- Upper half of a clamp that holds the root of a drone's arm between two frame plates.
- Datum: the arm's axis, with z up.
- Arm: carbon tube, 20 mm outside, supported inside by a plug.
- The upper frame plate's underside is 13 mm above the axis.
- The lower clamp half is 34 mm wide. Its two M3 studs stand 13.5 mm to each side of the axis and pass on through the upper plate to nuts.
- Two clamps hold each arm. The closest pair is 24 mm apart, centre to centre.
- Worst load: 25 N of thrust, 373 mm out on an arm clamped at 26 and 50 mm. The outer clamp takes 25 × 347 / 24 = 361 N upward.
- Inside the hull, up to 45 °C.
- 800 a year.

The 361 N pushes the tube up into this half, which passes it to the plate and studs. I mill it from 6061, which won't creep under the nuts as nylon would.

At 8 mm long, the pressure on the tube is 361 / (8 × 20) = 2.3 MPa, gentle enough for a thin carbon wall. The half starts 0.5 mm above the axis, so a gap remains and the nuts squeeze the tube instead of closing metal on metal. It ends at the plate, with 3 mm over the tube's crown.

The stud holes are 3.4 mm. In a 34 mm width they leave 1.8 mm of metal on each side, toward the tube and toward the outside. The profile is the same along its whole length, so the milling is simple. The top edges are chamfered 0.5 mm.

The part in CadQuery (millimetres):

```python
"""Root clamp."""

import cadquery as cq

TUBE_D = 20
PLATE_GAP = 26
CLAMP_W, CLAMP_T, CLAMP_GAP, BOLT_Y = 34, 8, 1, 13.5
hole = 3.4

tube = cq.Workplane("YZ").circle(TUBE_D / 2).extrude(CLAMP_T, both=True)
bolts = (
    cq.Workplane("XY")
    .pushPoints([(0, -BOLT_Y), (0, BOLT_Y)])
    .circle(hole / 2)
    .extrude(PLATE_GAP)
)

clamp = (
    cq.Workplane("XY", origin=(0, 0, CLAMP_GAP / 2))
    .box(CLAMP_T, CLAMP_W, (PLATE_GAP - CLAMP_GAP) / 2, centered=(True, True, False))
    .faces(">Z")
    .edges("|X")
    .chamfer(0.5)
    .cut(tube)
    .cut(bolts)
)

result = clamp
```
